Six push keys on a centrifuge's control panel pass a finger's press to switches on a circuit board. Heights in mm count from the rear face of the panel frame, positive toward the user.

- The frame is 2.5 thick with a 0.25 foil on it. Its opening is an oval of 21.6 x 14.6, with flanks of 14.3 radius and ends of 5.5.
- Behind the frame lies a soft foam gasket, 1.5 thick, with a 21 x 14 oval opening. The resting key must close this gap against liquid.
- The switch has a round 4 mm stem, its tip at -1, and a case whose top is at -6.
- Travel is 0.5 and the switch clicks at 3 N.
- The key must not come out toward the user.
- 7,200 a year are needed.

Sealing and retention can come from one feature, a brim round the key's foot. It is 1.3 mm wide and 1.6 mm thick, and its upper face, at -1.1 mm, squeezes the gasket by 0.4 mm. At 23.6 x 16.6 mm it is 1 mm larger than the frame's opening on every side, so the key cannot be pulled out.

A brim 1.2 mm thick only touches the gasket: with no squeeze, a tenth of a millimetre lost in gasket, board or switch lets liquid through. Squeezed by 0.4 mm, a soft foam that yields by a quarter at 14 kPa presses on the brim's 75 mm² with about 1 N, well under the switch's 3 N.

The body is a 21 x 14 mm oval, with 0.3 mm of play all round in the frame. Its top stands 1.25 mm above the foil and still 0.75 mm when pressed, so a finger never has to push into the opening.

It is injection moulded in ABS. The body is a shell with 1.5 mm walls, slightly tapered to leave the mould, and its top edge is rounded to 0.8 mm.

A socket of 3.93 mm grips the 4 mm stem over 3 mm. Its foot stays 2 mm above the switch's case, four times the travel. Above the stem the socket remains hollow, because a solid post would leave a sink mark on the top. Its wall counts too: where it meets the 1.5 mm top, 1.6 mm shows as a ring, and 0.9 mm is the most that stays hidden. The socket's outside is therefore 5.7 mm at the top and 5.5 mm at the foot, so that it tapers to leave the mould, and its bore runs up to the top, where it is 3.9 mm wide. A rib across the bore, 0.8 mm thick at the top and 0.7 mm at its lower edge, reaches down to -1 and stops the stem.

The part in build123d (millimetres):

```python
"""Key."""

from build123d import *

CUT = Mode.SUBTRACT
KEY = (21, 14)
BRIM_Z, BRIM_W, PANEL_GASKET_T, BRIM_SQUEEZE = -2.7, 1.3, 1.5, 0.4  # the brim squeezes a gasket behind the frame


def outline(*corners):
    """A closed outline; a corner's third number is its radius."""
    with BuildSketch() as shape:
        area = sum(a[0] * b[1] - a[1] * b[0] for a, b in zip(corners, corners[1:] + corners[:1]))
        Polygon(*[c[:2] for c in (corners if area > 0 else corners[::-1])], align=None)
        for x, y, radius in (c for c in corners if len(c) == 3):
            fillet(shape.vertices().sort_by_distance((x, y, 0))[0], radius)
    return shape.sketch


def turned(*corners):
    """A solid of revolution about z from its half section (r, z)."""
    with BuildPart() as body:
        with BuildSketch(Plane.XZ):
            add(outline(*corners))
        revolve(axis=Axis.Z)
    return body.part


def oval(w, h):
    """Four arcs: two flanks and two ends."""
    end = 0.38 * h
    flank = ((w / 2 - end) ** 2 + h * h / 4 - end * end) / (h - 2 * end)
    with BuildSketch() as shape:
        with Locations((0, h / 2 - flank)):
            Circle(flank)
        with Locations((0, flank - h / 2)):
            Circle(flank, mode=Mode.INTERSECT)
        fillet(shape.vertices(), end)
    return shape.sketch


size = KEY

with BuildPart() as key:
    with BuildSketch(Plane.XY.offset(BRIM_Z)):
        add(oval(*(across + 2 * BRIM_W for across in size)))
    extrude(amount=BRIM_SQUEEZE - PANEL_GASKET_T - BRIM_Z)
    for wall, mode in ((0, Mode.ADD), (1.5, CUT)):
        for z, draft in ((BRIM_Z, 0), (4 - wall, 0.2)):
            with BuildSketch(Plane.XY.offset(z)):
                add(oval(*(across - 2 * wall - draft for across in size)))
        loft(mode=mode)
    fillet(key.edges().group_by(Axis.Z)[-1], 0.8)
    add(turned((1.965, -4), (2.75, -4), (2.85, 2.5), (1.95, 2.5), (1.965, -1)))  # socket for the switch's stem, thin where it meets the top
    with BuildSketch(Plane.YZ):  # a rib across the socket stops the stem
        add(outline((-0.35, -1), (0.35, -1), (0.4, 2.5), (-0.4, 2.5)))
    extrude(amount=2.3, both=True)

result = key.part
```
